Inside a diffusion pump, oil vapour at about 230 °C and 2.4 mbar rises through stacked stages. Yours passes it up and also turns part of it down through a ring nozzle. Datum: its top rim.

- Above: the next nozzle surrounds your top at 508 mm bore and needs a 4 mm gap. Its stage, about 20 kg, stands on three tabs that reach 18 mm inward over your rim. A 450 mm disc low on that stage is lowered through your top at assembly.
- Below: a tube 630 mm outside, its rim 360 mm down. Three tabs on it stand 10 mm above that rim and carry you. Leave a 4 mm ring gap round this tube.
- A drip shield with a 500.4 mm hole fits round you 285 mm down.
- The pump wall is 884 mm in bore; keep 80 mm free for the gas.

It is washed in solvent. 100 a year.

At 100 a year a press die for something 700 mm wide does not pay, so this is spun from a round blank. Stainless 304, 1.5 mm thick, stands hot oil and solvent without a coating.

The upper tube is 500 mm outside, which leaves the 4 mm gap above. An inward rim at the top, open to 464 mm, reaches 18 mm in, as far as the tabs; 12.5 mm of it is flat and seats them, and the rest is the rounded corner. The 450 mm disc passes through with 7 mm to spare all round. Below, the tube widens at 45 degrees to a flat shoulder that rests on the lower tabs, 350 mm under the rim.

From there an 18 mm collar of 638 mm bore forms the 4 mm throat. A skirt then flares at 30 degrees over 50 mm of height. Between throat and lip the vapour's passage grows 8.6 times in area, which speeds it up and aims it down and outward. The lip is 698 mm across, so 93 mm stays free to the wall. Inside corners have 4 mm radii for spinning.

The model, in CadQuery:

```python
"""Third jet, drawn upside down: the inside of its flat top lies on z = 0, the top rim's face at z = -1.5, and it opens toward +z."""

from math import radians, tan
import cadquery as cq

JET_T, SPIN_R = 1.5, 4
JETS = [(76.2, 1790), (250, 1440), (315, 1080), (370, 700)]
THROAT, HEADROOM, SHOULDER, COLLAR, SKIRT, FLARE = 4, 10, 18, 18, 50, 30


def trace(sketch, side):
    """Draw one side of the wall: straight runs joined by tangent arcs."""
    for start, end in zip(side[1::2], side[2::2]):
        sketch = sketch.lineTo(start.x, start.y).tangentArcPoint((end.x, end.y), relative=False)
    return sketch.lineTo(side[-1].x, side[-1].y)


def spun(profile, hole, thickness=JET_T):
    points = [cq.Vector(hole / 2, 0)] + [cq.Vector(x, z) for x, z in profile[1:]]
    runs = [(b - a).normalized() for a, b in zip(points, points[1:])]

    # ends of the straight runs, each with its direction
    ends = [(points[0], runs[0])]
    for corner, u, v in zip(points[1:], runs, runs[1:]):
        setback = SPIN_R * tan(u.getAngle(v) / 2)
        ends += [(corner - u * setback, u), (corner + v * setback, v)]
    ends.append((points[-1], runs[-1]))

    inner = [p for p, u in ends]
    outer = [p + cq.Vector(u.y, -u.x) * thickness for p, u in reversed(ends)]

    sketch = trace(cq.Workplane("XZ").moveTo(inner[0].x, inner[0].y), inner)
    sketch = trace(sketch.lineTo(outer[0].x, outer[0].y), outer)
    return sketch.close().revolve(360, (0, 0, 0), (0, 1, 0))


def nozzle(r, z, throat=THROAT):
    """The shoulder, collar and flared skirt that turn the vapour down round a tube of radius r."""
    return [(r + throat, z), (r + throat, z + COLLAR), (r + throat + SKIRT * tan(radians(FLARE)), z + COLLAR + SKIRT)]


def stage(n):
    """Profile and centre hole of the tube under nozzle n, which widens at 45 degrees into the next nozzle."""
    (r, top), (below, rim) = JETS[n], JETS[n + 1]
    inside, depth, knee = r - JET_T, top - JET_T - rim - HEADROOM, below - SHOULDER
    return [(0, 0), (inside, 0), (inside, depth - knee + inside), (knee, depth), *nozzle(below, depth)], 2 * (r - SHOULDER)


result = spun(*stage(1))
```
